This frame carries the hip of a hopping leg under its boom; places are from the point where the hip's axis (y, toward the post) crosses the leg's plane, with z up. It holds a 5 × 16 × 5 mm bearing outside and a 6 × 15 × 5 mm one on the motor's side of a leg head 20 mm wide, which swings 60° each way within a 14.5 mm radius; the head's outer face is cut back to y −9 round the axis, 0.7 mm clear of the 0.8 mm limit-switch board, and misses the board's screws; the boom's clamps end at z 20 with M2.5 threads at x ±5.25, y −0.5 and 37.5, and the motor's bracket lies at z 16 with M2 threads at x ±10.3, y 20 and 30. It also takes a limit-switch board by M1.6 screws at x ±11.3, z 9 and 12.5, a 4 mm buffer dowel at x −7.2, z 10.2, a 2 mm sensor pin at x 10.3, y 1, and two cables with 5 × 2.8 mm plugs. Loads are 2.4 N m and a 20 N landing; two a year.

Both bearings, the boom and the motor must keep their places to each other, so one milled piece of aluminium 6061-T6 carries them all.

Two cheeks stand 21 mm apart, 1 mm more than the width of the leg's head. Each is 6.5 mm thick: 5 mm for the bearing and 1.5 mm for a lip behind it. The seats are 16.02 and 15.02 mm, open from outside and sized for bonding. The lips share one 13.4 mm bore, which serves to clock the second set-up. The cheeks are rounded at 13 mm radius, so 5 mm of metal surrounds the larger bearing.

The deck is 4 mm thick and runs on to y 49, over the motor's bracket. Screws for the clamps are countersunk from below. Two 7 × 3.6 mm slots let the plugs through.

The board's screws sit inside the outer cheek, where no straight key would reach. Four 2 mm holes in the other cheek let one through.

The model, in FreeCAD:

```python
"""Hip fork."""

import math
import FreeCAD as App
import Part
from FreeCAD import Vector

SUNK_HEAD = 2.24                                            # ISO 10642: head over thread
LEAD_IN = 0.3
BOND = 0.02                         # room for retaining compound
HIP_BEARING = (5, 16, 5, 8.5)       # 625: bore, outside, width, inner ring
DRIVE_BEARING = (6, 15, 5, 8.9)     # 696, on the motor's side
POT_PIN_D = 2
HOLE_X = 5.25
CLAMP_HOLE_Y = 4.5
CLAMP_AT = (-5, 42)                 # from the leg's plane
HIP_FORK_W, HIP_FORK_D, HIP_FORK_TOP, HIP_FORK_TAIL, DECK_T, CHEEK_T = 26, 34, 20, 49, 4, 6.5
HIP_LIP_D = 13.4                    # behind each bearing's outer ring
HIP_GAP = HIP_FORK_D - 2 * CHEEK_T
HIP_SEAT_Y = HIP_FORK_D / 2 - HIP_BEARING[2]
DECK_Z = HIP_FORK_TOP - DECK_T
DECK_HOLE_X, BRACKET_SCREW_Y = 10.3, (20, 30)
CABLE_SLOT_Y, CABLE_SLOT_W, CABLE_SLOT_L = 6.8, 3.6, 7      # passes a sensor's plug
BOARD_HOLE_X = 11.3
BOARD_HOLE_Z = (9, 12.5)
DRIVER_HOLE_D = 2                   # through the inner cheek, for the board screws' key
STOP_PIN_D = 4
STOP_PIN_R = 12.5
STOP_PIN_ANGLE = 145
POT_T = 5.5
POT_Y = -1.8
Y = Vector(0, 1, 0)
Z = Vector(0, 0, 1)


def bore(at, along, d, depth, mouth=0):
    """A hole, as the solid to cut away; mouth is its 90 degree countersink."""
    hole = Part.makeCylinder(d / 2, depth, Vector(*at), along)
    if mouth:
        hole = hole.fuse(Part.makeCone(mouth / 2, d / 2, (mouth - d) / 2, Vector(*at), along))
    return hole


def seat(at, along, d, depth):
    """A reamed or bored seat with its lead-in."""
    return bore(at, along, d, depth, d + 2 * LEAD_IN)


def round_ended(width, length, y):
    """A bar from length down to a half round about the axle, upright at y."""
    r = width / 2
    sides = Part.makePolygon([Vector(-r, y, 0), Vector(-r, y, length), Vector(r, y, length), Vector(r, y, 0)])
    end = Part.Arc(Vector(r, y, 0), Vector(0, y, -r), Vector(-r, y, 0)).toShape()
    return Part.Face(Part.Wire(sides.Edges + [end]))


def about_axle(r, angle, y=0):
    """A place round an axle along y, at an angle from -z toward -x."""
    return -r * math.sin(math.radians(angle)), y, -r * math.cos(math.radians(angle))


BOARD_SCREWS = [(side * BOARD_HOLE_X, z) for side in (-1, 1) for z in BOARD_HOLE_Z]
CLAMP_SCREWS = [(side * HOLE_X, y) for y in (CLAMP_AT[0] + CLAMP_HOLE_Y, CLAMP_AT[1] - CLAMP_HOLE_Y) for side in (-1, 1)]
BRACKET_SCREWS = [(side * DECK_HOLE_X, y) for y in BRACKET_SCREW_Y for side in (-1, 1)]
POT_PIN = (DECK_HOLE_X, POT_Y + POT_T / 2, HIP_FORK_TOP)
STOP_PIN = about_axle(STOP_PIN_R, STOP_PIN_ANGLE, HIP_FORK_D / 2)
CABLE_SLOTS = [(DECK_HOLE_X, side * CABLE_SLOT_Y) for side in (-1, 1)]
HIP_FORK_BORES = [*(seat((0, side * HIP_FORK_D / 2, 0), Y * -side, outside + BOND, width)
                    for side, (_, outside, width, _) in ((-1, HIP_BEARING), (1, DRIVE_BEARING))),
                  bore((0, -HIP_SEAT_Y, 0), Y, HIP_LIP_D, HIP_SEAT_Y + HIP_FORK_D / 2),
                  *(bore((x, -HIP_FORK_D / 2, z), Y, 1.6, CHEEK_T) for x, z in BOARD_SCREWS),
                  *(bore((x, y, DECK_Z), Z, 2.7, DECK_T, mouth=2.5 * SUNK_HEAD) for x, y in CLAMP_SCREWS),
                  *(bore((x, y, HIP_FORK_TOP), Z * -1, 2.2, DECK_T) for x, y in BRACKET_SCREWS),
                  bore(POT_PIN, Z * -1, POT_PIN_D + BOND, DECK_T)]
INNER_CHEEK_BORES = [*(bore((x, HIP_FORK_D / 2, z), Y * -1, DRIVER_HOLE_D, CHEEK_T) for x, z in BOARD_SCREWS),
                     seat(STOP_PIN, Y * -1, STOP_PIN_D + BOND, CHEEK_T)]


def deck_slot(x, y):
    r = CABLE_SLOT_W / 2
    h = CABLE_SLOT_L / 2 - r
    a, b = Vector(x + r, y - h, DECK_Z), Vector(x + r, y + h, DECK_Z)
    c, d = Vector(x - r, y + h, DECK_Z), Vector(x - r, y - h, DECK_Z)
    outline = Part.Wire([Part.LineSegment(a, b).toShape(),
                         Part.Arc(b, Vector(x, y + h + r, DECK_Z), c).toShape(),
                         Part.LineSegment(c, d).toShape(),
                         Part.Arc(d, Vector(x, y - h - r, DECK_Z), a).toShape()])
    return Part.Face(outline).extrude(Z * DECK_T)


fork = round_ended(HIP_FORK_W, HIP_FORK_TOP, -HIP_FORK_D / 2).extrude(Y * HIP_FORK_D)
fork = fork.cut(Part.makeBox(2 * HIP_FORK_W, HIP_GAP, 2 * DECK_Z, Vector(-HIP_FORK_W, -HIP_GAP / 2, -DECK_Z)))
fork = fork.fuse(Part.makeBox(HIP_FORK_W, HIP_FORK_TAIL, DECK_T, Vector(-HIP_FORK_W / 2, 0, DECK_Z))).removeSplitter()
for x, y in CABLE_SLOTS:
    fork = fork.cut(deck_slot(x, y))
for hole in HIP_FORK_BORES + INNER_CHEEK_BORES:
    fork = fork.cut(hole)

result = fork.removeSplitter()
Part.show(result)
```
